The joints in which an artificial hand's digits bend all turn on this part. At each joint a tongue 5 mm wide, with a 3.00 mm bore, stands in the middle of a forked frame that measures 9.6 mm over its two bronze bushes. The bushes have 3.06 mm bores and collars 4.6 mm across. The part must stay fixed in the tongue, turn in the bushes, and keep itself from wandering out without squeezing the frame. Everything at its ends must stay within 13.4 mm over all. The worst joint is a knuckle, where a drive link pulls with 400 N and the finger's own coupling adds about 220 N. Sweat and rain reach it. A clinic must be able to take a joint apart. Ten to a hand make 2,000 a year.

Sweat rules out plain steel, and soft stainless would wear in the bushes, so I turn it from 420 bar, bought quenched and tempered. One chucking makes the whole pin.

The shaft is 3.01 mm, a light press in the tongue and 0.05 mm free in the bushes. It is 9.8 mm long for a 9.6 mm frame, so its ends clear the bushes by 0.1 mm each and can't clamp them. One end has a 4 mm head, 1.3 mm high. The other has an M2 thread, 5.8 mm deep, for a screw whose head holds that side. With the screw out, the pin can be driven back.

The thread weakens one of the two shear planes. There 4.0 mm² remain, and half of 620 N gives 78 MPa of shear. The bar yields at 600 MPa in tension and so at about 350 MPa in shear, which is still far above.

The part in FreeCAD (millimetres):

```python
"""Pivot pin."""

import FreeCAD as App
import Part
from FreeCAD import Vector

CORE = {1.6: 1.25, 2: 1.6, 2.5: 2.05, 4: 3.3, 6: 5, 10: 9.25, 11: 10.5, 12: 11}
POINT = 0.3  # a 118 degree drill's point, in diameters
PIVOT_SHAFT = 3.01
PIVOT_L = 9.8
PIVOT_HEAD = (4, 1.3)
PIVOT_TAP = 5.8


def turned(*points):
    """A profile of (diameter, z), revolved about z."""
    profile = [Vector(d / 2, 0, z) for d, z in points]
    face = Part.Face(Part.makePolygon(profile + profile[:1]))
    return face.revolve(Vector(0, 0, 0), Vector(0, 0, 1), 360)


def drilled(at, d, depth, thread=None, thread_depth=0):
    """A blind hole down from at, with its drill point, and its thread at the major diameter."""
    mouth = [(thread, 0), (thread, -thread_depth), (d, -thread_depth)] if thread else [(d, 0)]
    return turned((0, 0), *mouth, (d, -depth), (0, -depth - POINT * d)).translated(at)


PIVOT_OUTSIDE = [
    (PIVOT_SHAFT - 0.4, PIVOT_L),
    (PIVOT_SHAFT, PIVOT_L - 0.3),
    (PIVOT_SHAFT, 0),
    (PIVOT_HEAD[0], 0),
    (PIVOT_HEAD[0], 0.4 - PIVOT_HEAD[1]),
    (PIVOT_HEAD[0] - 0.8, -PIVOT_HEAD[1]),
]
PIVOT_DRILL = PIVOT_TAP + 0.8

pin = turned((0, PIVOT_L), *PIVOT_OUTSIDE, (0, -PIVOT_HEAD[1]))
pin = pin.cut(drilled(Vector(0, 0, PIVOT_L), CORE[2], PIVOT_DRILL, 2, PIVOT_TAP))

result = pin
Part.show(result)
```
